If power fails during a tool change, a fitter cranks the gearbox home by hand. He needs to see where the cams are.

A signal shaft turns once with the cams. Its flat end is Ø18 and faces him once a cover is off. A fixed Ø2 pin points at the shaft's axis, its tip 33 mm from it. Sensor nuts stand around the same plane from 34 mm outward. The cams have a home position and two stops, 60° before and after home. All three must be told apart at a glance, with oily hands and poor light, and the angle between them should be readable. There is no load worth naming. 300 a year.

A disc on the shaft's end, read against the fixed pin, does the job with one flat piece. I make it Ø65, which leaves 0.5 mm to the pin's tip and clears the sensor nuts.

Thin 5052 aluminium sheet, 1.52 mm, is plenty without load. The laser engraves the marks and cuts the outline in the same run, and anodising protects the face.

The marks are engraved 0.3 mm deep, so oil and wiping don't remove them. Short 4 mm ticks stand every 15°. The two stops have 10 mm ticks and home a 20 mm one, so length tells home from the stops, and the side of home on which a stop lies tells those two apart.

Two M3 screws on Ø11 fasten it to the shaft's end. The holes are symmetrical, so the dial could go on half a turn out; it must be fitted with the cams at home.

CAD program (build123d, mm):

```python
"""Position dial, about the shaft's axis: its back lies on z = 0, and its marked face looks to -z.

Drawn with the cams 60 degrees past home and the fixed pin on +y.
"""

from functools import cache
from math import cos, radians, sin
from build123d import *

UP = (0, 0, 1)
DOWN = (0, 0, -1)
RIGHT = (1, 0, 0)
BACK = (0, 1, 0)
ORIGIN, CUT = (0, 0, 0), Mode.SUBTRACT


def polar(r, angle, centre=(0, 0)):
    return centre[0] + r * cos(radians(angle)), centre[1] + r * sin(radians(angle))


def bolt_circle(d, count, start=0, centre=(0, 0)):
    return [polar(d / 2, start + 360 * k / count, centre) for k in range(count)]


CLEARANCE = {3: 3.4, 4: 4.5, 5: 5.5, 6: 6.6, 8: 9, 10: 11, 12: 13.5, 16: 17.5}
THIN_SHEET = 1.52
CAM_POSE = 60  # degrees past home: both holders gripped
STOP_ANGLES = (-CAM_POSE, 0, CAM_POSE)
DIAL_R = 32.5
DIAL_SCREWS = bolt_circle(11, 2)
DIAL_TICKS, TICK = {**dict.fromkeys(range(0, 360, 15), 4), **{angle % 360: 10 if angle else 20 for angle in STOP_ANGLES}}, (0.4, 0.3)  # cam angle: length; width, depth


def facing(at, way):
    """A place whose z axis points this way."""
    return Plane(at, x_dir=RIGHT if abs(way[0]) < 1e-6 else BACK if abs(way[1]) < 1e-6 else UP, z_dir=way).location


def facings(points, way):
    """Places at these points; way is one for all, or a list with one for each."""
    return Locations(*map(facing, points, way if isinstance(way, list) else [way] * len(points)))


def on_z(z, points, centre=(0, 0)):
    return [(centre[0] + x, centre[1] + y, z) for x, y in points]


def panel(u, v, radius=0, mode=Mode.ADD):
    with Locations((sum(u) / 2, sum(v) / 2)):
        if radius:
            RectangleRounded(u[1] - u[0], v[1] - v[0], radius, mode=mode)
        else:
            Rectangle(u[1] - u[0], v[1] - v[0], mode=mode)


def bosses(points, way, d, length, mode=Mode.ADD):
    with facings(points, way):
        Cylinder(d / 2, length, align=(Align.CENTER, Align.CENTER, Align.MIN), mode=mode)


def holes(points, way, d, depth):
    bosses(points, way, d, depth, CUT)


def dial_angle(cam_angle):
    """Where the tick lies that stands at the index pin at this cam angle."""
    return 90 + CAM_POSE - cam_angle


@cache
def make_position_dial():  # read while the motor is cranked by hand; the longest tick is home
    width, depth = TICK
    with BuildPart() as dial:
        bosses([ORIGIN], DOWN, 2 * DIAL_R, THIN_SHEET)
        holes(on_z(0, DIAL_SCREWS), DOWN, CLEARANCE[3], THIN_SHEET)
        with BuildSketch(Plane.XY.offset(-THIN_SHEET)):
            for cam_angle, length in DIAL_TICKS.items():
                with Locations(Rot(Z=dial_angle(cam_angle))):
                    panel((DIAL_R - length, DIAL_R), (-width / 2, width / 2))
        extrude(amount=depth, mode=CUT)
    return dial.part


result = make_position_dial()
```
